- Four of these carry a drone's motor plate and keep propeller vibration out of the arm.
- Plate: 2 mm thick, with a 5.8 mm hole for each damper.
- A shoulder screw, 4 mm in diameter, runs through. Between the fork below and the screw's head above there are 7 mm, with the plate midway. The head is 7 mm across.
- Full thrust lifts the plate with 28 N, shared by four. It may move 0.5 mm up or down and must never rattle loose.
- Within that travel, softer is better: the blades beat at 100 to 124 Hz.
- The arm gives too: full thrust bends it 0.55 mm.
- Warm motor above, outdoor air around.
- It should go into the plate by hand.
- Yearly need: 4,800.

On average each damper sees 7 N. About 25 N/mm lets the plate rise 0.3 mm, which leaves some travel for gusts.

Four dampers make 100 N/mm. On a rigid arm, a motor and propeller of 0.2 kg (my assumption) would bounce on them at 113 Hz, amid the blades' beat. The arm's 28 / 0.55 = 51 N/mm in series brings the whole down to 34 N/mm and the bounce to about 65 Hz. That is under the beat, but at 100 Hz about three quarters of the shaking still gets through, and at 124 Hz two fifths. A lighter motor bounces faster and fares worse, so the motor chosen must be tested at hover.

A solid rubber washer this low would be too stiff, so I mould two hollow barrels on a neck, one for each side of the plate. They are 8 mm across at the belly with a 1.4 mm wall, in 40 Shore A silicone, which stands the motor's heat. The stiffness is an estimate, to be tested.

Each barrel is 3.1 mm high when free and has 2.5 mm to sit in. That 0.6 mm of squeeze is more than the 0.5 mm of travel, so neither end lifts off and rattles.

The neck is 5.8 mm across and 2 mm long, to fill the plate's hole. One barrel folds through it like a grommet. The 4.1 mm bore slides on the screw's shoulder.

The part in CadQuery (millimetres):

```python
"""Damper. Two hollow barrels on a neck, drawn free; the motor plate's underside lies on z = 0."""

import cadquery as cq

MOTOR_PLATE_T = 2
DAMPER_D, DAMPER_END_D, DAMPER_H = 8, 7, 2.5  # one barrel under the plate and one over it, as fitted
DAMPER_NECK, DAMPER_HOLLOW, DAMPER_MOUTH, DAMPER_PLAY = 5.8, 5.2, 4.6, 0.1
DAMPER_SQUEEZE = 0.6  # of each barrel; more than the float, so that none lifts off
STUD_D = 4
DAMPER_FREE = DAMPER_H + DAMPER_SQUEEZE

bore, neck, end, mouth = (STUD_D + DAMPER_PLAY) / 2, DAMPER_NECK / 2, DAMPER_END_D / 2, DAMPER_MOUTH / 2
low_middle, low_tip = -DAMPER_FREE / 2, -DAMPER_FREE
high_middle, high_tip = MOTOR_PLATE_T + DAMPER_FREE / 2, MOTOR_PLATE_T + DAMPER_FREE

damper = (
    cq.Workplane("XZ")
    .moveTo(neck, 0)
    .lineTo(end, 0)
    .threePointArc((DAMPER_D / 2, low_middle), (end, low_tip))
    .lineTo(mouth, low_tip)
    .threePointArc((DAMPER_HOLLOW / 2, low_middle), (bore, 0))
    .lineTo(bore, MOTOR_PLATE_T)
    .threePointArc((DAMPER_HOLLOW / 2, high_middle), (mouth, high_tip))
    .lineTo(end, high_tip)
    .threePointArc((DAMPER_D / 2, high_middle), (end, MOTOR_PLATE_T))
    .lineTo(neck, MOTOR_PLATE_T)
    .close()
    .revolve(360, (0, 0), (0, 1))
)

result = damper
```
